Cables pass through two hollow steel stubs in a robot's arm, and would chafe on their edges. Each stub needs a liner.

- Both stubs have a 40 mm bore, 18.8 mm long. At the inner end it widens to 42 mm for the last 3.2 mm, up to the tip.
- At the outer end there is a flat face round the bore. In one stub this lies at the bottom of a 47 mm counterbore.
- The harness is up to 16 mm thick, and swings and twists as the joint turns through as much as 251°.
- The liner goes in from the outer end after the stub is bolted on. There is no room for screws, and it must stay put for years.
- Needed: 600 a year, all alike.

With no room for screws, the liner has to hold itself. I turn it from acetal, which is slippery for the cables and springy enough to snap in.

Its body is 39.9 mm across, an easy fit in the 40 mm bore. A rim of 40.7 mm, 3 mm long, leads the way in. It is squeezed by 0.7 mm on the diameter, under 2% strain, and springs out in the widened end. A 46 mm collar, 2 mm thick, stops it at the outer face and fits the 47 mm counterbore, so one shape serves both stubs. Between rim and collar are 19 mm for the 18.8 mm bore, so it sits with little play.

The inside is 36 mm, which leaves a wall of about 2 mm and plenty of room for the harness to swing. The edges have 0.6 mm chamfers to spare the cables.

The model, in build123d:

```python
"""Cable bush."""

from typing import NamedTuple
from build123d import *

CENTRE = (0, 0)
LEAD = 0.5  # chamfer on the corners of a turned piece that gives none of its own
STUB_BORE = 40
BUSH_BORE, BUSH_LENGTH, BUSH_COLLAR, BUSH_BARB = 36, 22, (46, 2), (40.7, 3)
WAYS = {"+X": Vector(1, 0, 0), "-X": Vector(-1, 0, 0), "+Y": Vector(0, 1, 0), "-Y": Vector(0, -1, 0), "+Z": Vector(0, 0, 1), "-Z": Vector(0, 0, -1)}


def spot(side, level, point):
    """A point on a face square to an axis. Its two numbers are y, z on an X face, x, z on a Y face and x, y on a Z face."""
    numbers = list(point)
    numbers.insert("XYZ".index(side[1]), level)
    return Vector(*numbers)


def sheet(side, level):
    """The sketch plane on which those two numbers count."""
    return {"X": Plane.YZ.offset(level), "Y": Plane.XZ.offset(-level), "Z": Plane.XY.offset(level)}[side[1]]


def revolved(points):
    """Solid about z from a half section (r, z)."""
    with BuildPart() as body:
        with BuildSketch(Plane.XZ):
            with BuildLine():
                Polyline(*points, close=True)
            make_face()
        revolve(axis=Axis.Z)
    return body.part


def disc(centre, radius):
    with BuildSketch() as outline:
        with Locations(centre):
            Circle(radius)
    return outline.sketch


def prism(outline, axis, start, end, taper=0):
    """An outline drawn at start and extruded along an axis to end, narrowing by its taper."""
    side = ("+" if end > start else "-") + axis
    with BuildPart() as body:
        extrude(sheet(side, start) * outline, amount=abs(end - start), dir=WAYS[side])
        if taper:
            walls = body.faces().sort_by(Axis((0, 0, 0), WAYS[side]))[1:-1]
            draft(walls, Plane(spot(side, start, CENTRE), z_dir=WAYS[side]), taper)
    return body.part


def post(axis, centre, radius, start, end):
    return prism(disc(centre, radius), axis, start, end)


def machine(features):
    """Cuts the features, in their order, from the part that is being built."""
    for feature in features:
        add(feature.tools(), mode=Mode.SUBTRACT)


def stepped(outside, inside=(), edge=LEAD):
    """Half section of a turned piece from its steps (diameter, from z, to z), every outer corner chamfered."""
    points = [(d / 2, z) for d, *ends in outside for z in ends]
    points += [(d / 2, z) for d, *ends in reversed(inside) for z in reversed(ends)] or [(0, outside[-1][2]), (0, outside[0][1])]
    section = []
    for before, here, after in zip(points[-1:] + points, points, points[1:] + points[:1]):
        a, b = Vector(before) - Vector(here), Vector(after) - Vector(here)
        size = min(edge, 0.4 * a.length, 0.4 * b.length)
        convex = a.cross(b).Z < 0 and here[0] > 0 and edge > 0
        section += [tuple(Vector(here) + way.normalized() * size)[:2] for way in (a, b)] if convex else [here]
    return section


def ring(bore, outside, z0, z1, edge=0.3):
    return revolved(stepped([(outside, z0, z1)], [(bore, z0, z1)], edge))


class Turned(NamedTuple):
    """A lathe piece: its steps (diameter, from z, to z) outside and inside, and its grooves, given alike."""
    outside: list
    inside: list = []
    grooves: list = []
    edge: float = LEAD

    def solid(self):
        with BuildPart() as piece:
            add(revolved(stepped(self.outside, self.inside, self.edge)))
            for d, z0, z1 in self.grooves:
                within = d < next(outer for outer, low, high in self.outside if low <= z0 < high) - 4
                add(post("Z", CENTRE, d / 2, z0, z1) if within else ring(d, d + 10, z0, z1, 0), mode=Mode.SUBTRACT)
        return piece.part


BUSH = Turned([(BUSH_BARB[0], 0, BUSH_LENGTH), (BUSH_COLLAR[0], BUSH_LENGTH, BUSH_LENGTH + BUSH_COLLAR[1])],
              [(BUSH_BORE, 0, BUSH_LENGTH + BUSH_COLLAR[1])], [(STUB_BORE - 0.1, BUSH_BARB[1], BUSH_LENGTH)], 0.6)
blank = BUSH
features = ()

with BuildPart() as piece:
    add(blank.solid())
    machine(features)

result = piece.part
```
